Users lift a full filter basket out of a pool robot by its lid, then open the lid to empty it. Datum: centre of the basket's rim, x forward, z up, mm.

- Rim: 98 x 232 outside, 2 thick, corners 10.
- Hinge: two 3 mm pins along y at x 55, z 0, held in eyes of the basket from y ±96 to ±105 and reaching in to ±87.
- Catch: the basket has a nose 4 wide at the rear; it stands out to x -50.5 and its underside is at z -17.
- One fingertip opens it; it must stay shut while 10 N of debris hangs from it.
- Room above: 45 in the middle, but only 2.5 at y ±108 for x -49 to -21.
- Water also leaves upward, through 0.18 mm cloth glued below.
- Wet hands, chlorinated water.
- 20,000 a year.

Grip, hinge and catch can all be moulded in one ABS piece, with two slides for the hinge's holes, so nothing has to be assembled but the pins and the cloth.

The plate is 2 mm thick, which fits under the low spots, and covers the rim by 2 mm all round. A ridge inside the rim centres it. Eight windows of 28 x 45 mm let water up.

An arched grip along the middle rises 34 mm. Low ribs beside it leave 25 mm for fingers, and ribs from its feet carry the load to hinge and catch.

The catch is an arm 16 mm wide and about 2 mm thick, hooked 1 mm under the nose. Its upper face is flat, so the hanging load cannot push it open. To free it the arm must bend about 1.1 mm over 17 mm. Held firmly at its root, it strains by 1.1%, which ABS takes repeatedly, and needs about 9 N. A tab below it gives the fingertip a hold, and the same pull lifts the lid.

The root sets the width of the hook, because the plate needs a window over it for moulding. A hook as wide as the arm would need one of 16.6 mm, which would cut the arm off from the plate, all but a strip of 1.9 x 2 mm at each side. 9 N at the tab, 25 mm below, would twist each strip with 112 N mm, a shear stress of about 73 MPa; ABS yields near 25. So the strips would give before the arm does, and could crack in use.

The hook is therefore 5 mm wide and its window 5.6, enough for the nose of 4, and the arm flares to 22 mm at the plate. So 16.4 mm of it, 1.9 thick, run into the plate. The same 9 N bend this root with 225 N mm, a stress of about 23 MPa, where ABS yields near 40 in bending. That is a strain of 1.0%, so the root holds and the arm bends as reckoned.

The model, in FreeCAD:

```python
"""Basket lid. It is hinged in front; a fingertip under the tab at the rear frees it, and lifts it."""

import math
import FreeCAD as App
import Part
from FreeCAD import Vector

SIDES = (1, -1)  # left, right; +X is the front
DRAFT = 1  # degrees
FAR = 300  # beyond every piece


def polar(r, angle, centre=(0, 0)):
    return centre[0] + r * math.cos(math.radians(angle)), centre[1] + r * math.sin(math.radians(angle))


PIN_D = 3
BASKET_L = 232
BASKET_W = 98
BASKET_WALL = 2
BASKET_COLUMNS = (-78, -26, 26, 78)
BASKET_WINDOW = 45
BASKET_HINGE_X = BASKET_W / 2 + 6
BASKET_HINGE_Y = 96
BASKET_KNUCKLE_R = 3.4
BASKET_KNUCKLE_L = 9
CATCH_X = BASKET_W / 2 + 1.4
CATCH_DROP = 17
CATCH_W = 16
CATCH_BITE = 1
CATCH_HOOK_W = 5  # narrow, so that its window leaves the arm's root whole at both sides
CATCH_ROOT_W = 22


def across(points, y0=-FAR, y1=FAR):
    """A side outline (x, z) extruded along Y."""
    corners = [Vector(x, y0, z) for x, z in points]
    return Part.Face(Part.makePolygon(corners + corners[:1])).extrude(Vector(0, y1 - y0, 0))


def along(points, x0=-FAR, x1=FAR):
    """An end outline (y, z) extruded along X."""
    corners = [Vector(x0, y, z) for y, z in points]
    return Part.Face(Part.makePolygon(corners + corners[:1])).extrude(Vector(x1 - x0, 0, 0))


def block(x0, x1, y0, y1, z0, z1):
    return Part.makeBox(abs(x1 - x0), abs(y1 - y0), abs(z1 - z0), Vector(min(x0, x1), min(y0, y1), min(z0, z1)))


def rounded(x0, x1, y0, y1, z, r):
    """The outline of a rectangle with round corners."""
    centres = [(x1 - r, y1 - r), (x0 + r, y1 - r), (x0 + r, y0 + r), (x1 - r, y0 + r)]
    arcs = [Part.makeCircle(r, Vector(cx, cy, z), Vector(0, 0, 1), 90 * i, 90 * i + 90) for i, (cx, cy) in enumerate(centres)]
    edges = []
    for arc, following in zip(arcs, arcs[1:] + arcs[:1]):
        edges += [arc, Part.makeLine(arc.Vertexes[-1].Point, following.Vertexes[0].Point)]
    return Part.Wire(edges)


def tray(x0, x1, y0, y1, z0, z1, r=0, draft=DRAFT):
    """A rectangle with round corners at z0, narrowing toward z1."""
    x0, x1 = sorted((x0, x1))
    y0, y1 = sorted((y0, y1))
    inset = abs(z1 - z0) * math.tan(math.radians(draft))
    if r:
        return Part.makeLoft([rounded(x0, x1, y0, y1, z0, r),
                              rounded(x0 + inset, x1 - inset, y0 + inset, y1 - inset, z1, r - inset)], True, True)
    side = across([(x0, z0), (x1, z0), (x1 - inset, z1), (x0 + inset, z1)])
    return side.common(along([(y0, z0), (y1, z0), (y1 - inset, z1), (y0 + inset, z1)]))


def shifted(points, by):
    """An open line moved to its right by a wall's thickness."""
    ways = [Vector(b[0] - a[0], b[1] - a[1], 0).normalize() for a, b in zip(points, points[1:])]
    normals = [Vector(w.y, -w.x, 0) for w in (ways[0], *ways, ways[-1])]
    moved = [Vector(p[0], p[1], 0) + (m + n) * (by / (1 + m.dot(n))) for p, m, n in zip(points, normals, normals[1:])]
    return [(p.x, p.y) for p in moved]


def basket_knuckle(s, y, z, foot, d):
    """An eye on the hinge of the basket's lid, at height z and from y outward, on a web that ends in the points of foot."""
    at, r = Vector(BASKET_HINGE_X, -FAR, z), BASKET_KNUCKLE_R
    eye = across(foot).fuse(Part.makeCylinder(r, 2 * FAR, at, Vector(0, 1, 0)))
    eye = eye.cut(Part.makeCylinder(d / 2, 2 * FAR, at, Vector(0, 1, 0)))
    ends = [(s * (y + a), z + h) for a, h in ((0.15, -14), (0, 0), (0.15, 14), (BASKET_KNUCKLE_L - 0.15, 14), (BASKET_KNUCKLE_L, 0),
                                               (BASKET_KNUCKLE_L - 0.15, -14))]
    return eye.common(along(ends))


GRIP_L, GRIP_H, GRIP_T = 92, 34, 3.2


def grip(off):
    arch = shifted([(-GRIP_L / 2 - 6, -1), (-GRIP_L / 2 + 12, GRIP_H), (GRIP_L / 2 - 12, GRIP_H), (GRIP_L / 2 + 6, -1)], off)
    return along(arch).common(tray(-4.8, 4.8, -GRIP_L, GRIP_L, 0, GRIP_H + 1))


CATCH_FACE, CATCH_TAB = -CATCH_DROP - 0.2, (CATCH_X + 7.3, -CATCH_DROP - 9)


def catch_width():
    """Room for the thin arm, flared at the plate, and for the narrow hook that stands in from it."""
    half, root, foot, face = CATCH_W / 2, CATCH_ROOT_W / 2, CATCH_TAB[1] - 2, CATCH_X + 0.7
    flared = along([(-root, 0), (-half, -5), (0.25 - half, foot), (half - 0.25, foot), (half, -5), (root, 0)])
    thin = across([(-70, 1), (-70, foot - 1), (-face - 0.25, foot - 1), (-face, 1)])
    return flared.common(thin).fuse(tray(-60, 0, -CATCH_HOOK_W / 2, CATCH_HOOK_W / 2, 0, foot, draft=0.5))


def catch_window():
    """Through the basket lid, over the barb."""
    return tray(-CATCH_X - 0.7, 1.3 - CATCH_X, -CATCH_HOOK_W / 2 - 0.3, CATCH_HOOK_W / 2 + 0.3, BASKET_WALL + 0.1, CATCH_FACE, draft=0.5)


x, y, top = BASKET_W / 2, BASKET_L / 2, BASKET_WALL
lid = tray(-x - 2, x + 2, -y - 2, y + 2, 0, top, 11)
pilot = tray(2.4 - x, x - 2.4, 2.4 - y, y - 2.4, 0, -3, 7.6, 6).cut(tray(4.2 - x, x - 4.2, 4.2 - y, y - 4.2, 0, -3, 5.8, 0))
lid = lid.fuse(pilot)
lid = lid.cut([block(s * 9, s * 37, c - BASKET_WINDOW / 2, c + BASKET_WINDOW / 2, 0, 3) for s in SIDES for c in BASKET_COLUMNS])
lid = lid.fuse(grip(0)).removeSplitter()
lid = lid.cut(grip(GRIP_T))
for s in SIDES:  # ribs from the grip's feet to hinge and catch; the low ones beside the grip leave 25 for the fingers
    lid = lid.fuse([tray(5 - x, x - 5, s * (GRIP_L / 2 + 4), s * (GRIP_L / 2 + 5.6), top - 0.5, top + 7),
                    tray(s * (x - 6), s * (x - 4.4), 14 - y, y - 14, top - 0.5, top + 7),
                    tray(s * 6.6, s * 8.2, 14 - y, y - 14, top - 0.5, top + 4)]).removeSplitter()
web = [(x, 0), (BASKET_HINGE_X, 0), polar(BASKET_KNUCKLE_R, 100, (BASKET_HINGE_X, 0)), (x, top)]
lid = lid.fuse([basket_knuckle(s, BASKET_HINGE_Y - BASKET_KNUCKLE_L - 0.25, 0, web, PIN_D + 0.24) for s in SIDES]).removeSplitter()
barb, (tip, low) = CATCH_X - CATCH_BITE, CATCH_TAB
arm = [(barb, 0), (barb, CATCH_FACE - 0.6), (tip - 1.7, low - 1.2), (tip, low), (CATCH_X + 2.8, CATCH_FACE), (CATCH_X + 2.6, top),
       (barb, top)]
lid = lid.fuse(across([(-a, z) for a, z in arm]).common(catch_width())).removeSplitter()
lid = lid.fuse(tray(-CATCH_X - 2.62, 3 - x, -CATCH_W / 2 - 5, CATCH_W / 2 + 5, 0, top, draft=0.6)).removeSplitter()  # the arm's root
lid = lid.cut(catch_window())

result = lid.removeSplitter()
Part.show(result)
```
